- Holds a stapler's sliding magazine shut and free of play until a button is pressed.
- Datum: the latch's 4 mm pivot pin, which crosses a head with inner faces at y = ±8.05; x rearward, z up.
- Magazine: two walls at y 6.65 to 7.85. Each has a notch in its top edge, with its floor at z -10.2 from x 12.5 to 17.2, and a rear flank that rises to x 19.6, z -6.7. Behind it the wall slopes down to x 28, z -11. A spring pushes the magazine forward with 6 N.
- Closing spring: 5.2 mm outside, standing at x -10, z -4.5; 8 N when 12.3 mm long, pushing up.
- Button's plunger: its lowest edge rests at x -13, z 9.5 and comes down 3.1 mm.
- The head's walls, y 8.05 to 10.05, have their tops at z 7 from x -8 to 31.
- The magazine must catch by itself when pushed home. 40,000 a year.

To take up play, the hook has to be a wedge. Its rear flank has the slope of the notch's, 56 degrees, and its tip stays about 1.5 mm off the notch's floor, so that it can sink as it wears. The spring's 8 N at 10 mm gives 80 N mm; without friction the flank, which bears near the hook's tip, would turn that into about 22 N drawing the magazine back. At a friction coefficient of 0.15 it is about 10 N, against the 6 N that pushes it out. Wear moves the contact up the flank, where the pull falls to about 6 N; the hand that pushes the magazine home then does the rest, and the hooks hold it there.

The latch is a channel of 1.2 mm DC01, 15.7 mm wide, so each hook stands right on a magazine wall. The hooks slide and are case-hardened; the part is then nickel-plated.

Its back lies at z 9, 0.5 mm under the plunger. The remaining stroke tips it about 11 degrees, which lifts the hooks out of the notches. A peg under the back centres the spring.

At the rear a crossbar 20 mm wide rests on the head's walls when the magazine is out. That keeps the hooks high enough for the sloping tail to slip under and lift them.

The hooks' rear flanks are drawn 0.3 mm behind the notches', because the crossbar would stop a flush wedge too soon. It lies 0.8 mm above the head's walls and reaches 29 mm behind the pin, so it lands when the hooks' tips have sunk 0.5 mm. By then flush flanks would have drawn the magazine back about 0.2 mm, and the pin's play in the 4.2 mm holes of latch and head uses all of that: any wear or tolerance would leave the magazine loose. Lower walls would give it less than 0.1 mm more: the latch's front end rises as the hooks sink, and meets the plunger at 2.2 degrees, soon after the 1.6 at which the crossbar lands. The 0.3 mm makes up for the pin's play and leaves the wedge about 0.2 mm for wear and tolerance. With the pin's play taken up, the hooks sit about 0.5 mm higher than drawn, and still reach about 2 mm into the notches.

The model, in FreeCAD:

```python
"""Latch. The pivot pin, the brief's datum, stands here at x 138, z 33.5; the axes point the same way."""

import FreeCAD as App
import Part
from FreeCAD import Vector

LIGHT = 1.2
MAG_W = 7.85
HEAD_W = 10.05
PLAY = 0.2
LATCH_PIN = (138, 33.5)
LATCH_TOP = 42.5
LATCH_SPRING = 128


def top_edges(box):
    middle = box.CenterOfMass.z
    return [e for e in box.Edges if e.BoundBox.XLength > 1 and e.CenterOfMass.z > middle]


# the bent sheet: a long U, open downwards
channel = Part.makeBox(80, 2 * MAG_W, LATCH_TOP, Vector(100, -MAG_W, 0))
channel = channel.makeFillet(0.6 + LIGHT, top_edges(channel))
inside = Part.makeBox(80, 2 * (MAG_W - LIGHT), LATCH_TOP - LIGHT, Vector(100, -(MAG_W - LIGHT), 0))
inside = inside.makeFillet(0.6, top_edges(inside))
channel = channel.cut(inside)

# the side view, with the hole for the pin; a corner's third number is its radius
corners = [
    (119, 50, 0),
    (119, 34, 2),
    (133, 28.5, 4),
    (149, 28.5, 2),
    (151.5, 24.3, 1),
    (156.2, 24.3, 0.4),  # the rear flank starts here, 0.3 behind the notch's, to make up for the pin's play
    (160, 29.95, 2),
    (160, 50, 0),
]
points = [Vector(x, 20, z) for x, z, r in corners]
side = Part.Face(Part.makePolygon(points + points[:1])).extrude(Vector(0, -40, 0))
for x, z, r in corners:
    if r:
        corner = Vector(x, 0, z)
        edge = min(side.Edges, key=lambda e: e.CenterOfMass.distanceToPoint(corner))
        side = side.makeFillet(r, [edge])
side = side.cut(
    Part.makeCylinder((4 + PLAY) / 2, 40, Vector(LATCH_PIN[0], 20, LATCH_PIN[1]), Vector(0, -1, 0))
)

# with the magazine out, its tail rests on the head's walls
outline = [
    (159, -5), (162, -5), (162, -HEAD_W), (167, -HEAD_W),
    (167, HEAD_W), (162, HEAD_W), (162, 5), (159, 5),
]
points = [Vector(x, y, LATCH_TOP) for x, y in outline]
tail = Part.Face(Part.makePolygon(points + points[:1])).extrude(Vector(0, 0, -LIGHT))
tail = tail.makeFillet(0.8, [e for e in tail.Edges if e.BoundBox.ZLength > LIGHT / 2])

# a half-sheared peg for the spring, out of the underside of the web
peg = Part.makeCylinder(
    3.5 / 2, 0.55 * LIGHT, Vector(LATCH_SPRING, 0, LATCH_TOP - LIGHT), Vector(0, 0, -1)
)
dent = Part.makeCylinder(
    3.5 / 2, 0.55 * LIGHT, Vector(LATCH_SPRING, 0, LATCH_TOP), Vector(0, 0, -1)
)

result = channel.common(side).fuse(tail).fuse(peg).cut(dent).removeSplitter()
Part.show(result)
```
